Half of a surgical arm's tool slide is an aluminium trough with rail and ball screw. This is the other half, which shuts it.
- Datum: x along the tool from the incision, u forward from the tool's axis, z sideways. The halves meet at z = 4; the outside lies at z = 31.
- The trough's outline runs from x = 83 to 620 and u = −135 to −78, with a 78 mm round knuckle at x = 173, u = −135.
- Two brackets end at z = 28, with M3 threads at x = 132 and 528, u = −94.5.
- A moving nut block runs between x = 172 and 484, from u = −125 to −102, and reaches z = 26; its arm passes forward below z = 5, and from u = −82 on below z = 3.5.
- Flat cables roll in a loop ahead of the block and must not touch it.
- The knuckle needs a 36 mm service opening with a screwed cap, three M3 on a 49 mm circle.
- A 16 mm push button sits at x = 108, u = −103.
- 160 a year.

Nothing here carries the tool's load, so plastic will do, and 160 a year don't pay for a mould over half a metre long. I mill the cover from ABS plate: hollowed from inside, then turned over for a 5 mm rounded edge. Walls are 3 mm, so the inner face meets the brackets at z = 28, and two countersunk M3 screws hold it there. Only the end wall at x = 83 is thicker, 10 mm like the trough's.

The cables need their own lane. A 3 mm rib from x = 146 to 512 stands between u = −101.5 and −98.5. That is 0.5 mm clear of the nut block, and it leaves 17.5 mm to the front wall for the loop. The rib stops at z = 6, so the arm passes 1 mm below it.

A 3 mm wall is thin for M3 threads in plastic, so three 8 mm bosses deepen them to 7 mm round the service opening. The button's M16 x 1 thread is cut straight into the wall.

The model, in CadQuery:

```python
"""Spar cover."""

import math
import cadquery as cq

LOWER_LINK = 220
LOWER_RISE, TOOL_LEAN = 27, 25  # degrees; with LOWER_LINK they place the knuckle from the incision
KNUCKLE = (LOWER_LINK * math.sin(math.radians(LOWER_RISE + TOOL_LEAN)), -LOWER_LINK * math.cos(math.radians(LOWER_RISE + TOOL_LEAN)))

SPAR_FOOT, SPAR_TOP, SPAR_CORNER = 83, 620, 16
SPAR_FRONT, SPAR_BACK = -78, -135
SPAR_HALF, SPAR_SPLIT = 31, 4
SPAR_KNUCKLE, SPAR_EDGE, SPAR_WALL = 78, 5, 3
SPINDLE_U, SPINDLE_FOOT, SPINDLE_TOP, SPINDLE_THICK = -114.5, 136, 524, 8

M3_CLEAR = 3.4
M3_SINK = round(2.24 * 3 + 0.05, 2)  # for an ISO 10642 head


def circle_of(pcd, count):
    turns = [math.radians(360 * k / count) for k in range(count)]
    return [(pcd / 2 * math.cos(a), pcd / 2 * math.sin(a)) for a in turns]


def spar_block(z0, z1, wall=0):
    """The spar's plan, set in by wall, as a solid from z0 to z1."""
    foot, top, front, back = SPAR_FOOT + wall, SPAR_TOP - wall, SPAR_FRONT - wall, SPAR_BACK + wall
    if wall:
        foot += 7
    radius = SPAR_KNUCKLE / 2 - wall

    bar = (
        cq.Workplane("XY", origin=(0, 0, z0))
        .polyline([(foot, back + 6), (KNUCKLE[0], back), (top, back), (top, front), (foot, front)])
        .close()
        .extrude(z1 - z0)
        .edges("|Z and >X").fillet(SPAR_CORNER - wall)
        .edges("|Z and <X").edges("<Y").fillet(12 - wall)
        .edges("|Z and <X").edges(">Y").fillet(6)
    )
    knuckle = (
        cq.Workplane(cq.Plane(origin=(*KNUCKLE, z0), xDir=(0, 1, 0), normal=(0, 0, 1)))
        .circle(radius)
        .extrude(z1 - z0)
    )

    def at_neck(edge):
        c = edge.Center()
        return abs(math.hypot(c.x - KNUCKLE[0], c.y - KNUCKLE[1]) - radius) < 0.01

    return bar.union(knuckle).edges("|Z").filter(at_neck).fillet(14 + wall)


BRACKETS_AT = (SPINDLE_FOOT - SPINDLE_THICK / 2, SPINDLE_TOP + SPINDLE_THICK / 2)
BRACKET_FOOT = SPINDLE_U + 20
DIVIDER_X, DIVIDER_U, DIVIDER_Z = (146, 512), (-101.5, -98.5), 6  # a rib of the cover keeps the flat cables' loop off the ball screw
PORT_BUTTON = (108, -103)
CAP_OPENING, CAP_PCD, CAP_THREAD = 36, 49, 7
KNUCKLE_CAP_HOLES = [(KNUCKLE[0] + x, KNUCKLE[1] + y) for x, y in circle_of(CAP_PCD, 3)]

ceiling = SPAR_HALF - SPAR_WALL

cover = (
    spar_block(SPAR_SPLIT, SPAR_HALF)
    .faces(">Z").edges().fillet(SPAR_EDGE)
    .cut(spar_block(0, ceiling, SPAR_WALL))
)

divider = cq.Workplane("XY", origin=(DIVIDER_X[0], DIVIDER_U[0], DIVIDER_Z)).box(
    DIVIDER_X[1] - DIVIDER_X[0], DIVIDER_U[1] - DIVIDER_U[0], ceiling - DIVIDER_Z, centered=False
)
bosses = (
    cq.Workplane("XY", origin=(0, 0, SPAR_HALF - CAP_THREAD))
    .pushPoints(KNUCKLE_CAP_HOLES)
    .circle(8 / 2)
    .extrude(CAP_THREAD - SPAR_WALL)
)
cover = cover.union(divider).union(bosses)

# Threads stand at their major diameter
cover = (
    cover.copyWorkplane(cq.Workplane("XY", origin=(0, 0, SPAR_HALF)))
    .pushPoints([KNUCKLE]).hole(CAP_OPENING)
    .pushPoints([(x, BRACKET_FOOT) for x in BRACKETS_AT]).cskHole(M3_CLEAR, M3_SINK, 90)
    .pushPoints([PORT_BUTTON]).hole(16)
    .pushPoints(KNUCKLE_CAP_HOLES).hole(3)
)

result = cover
```
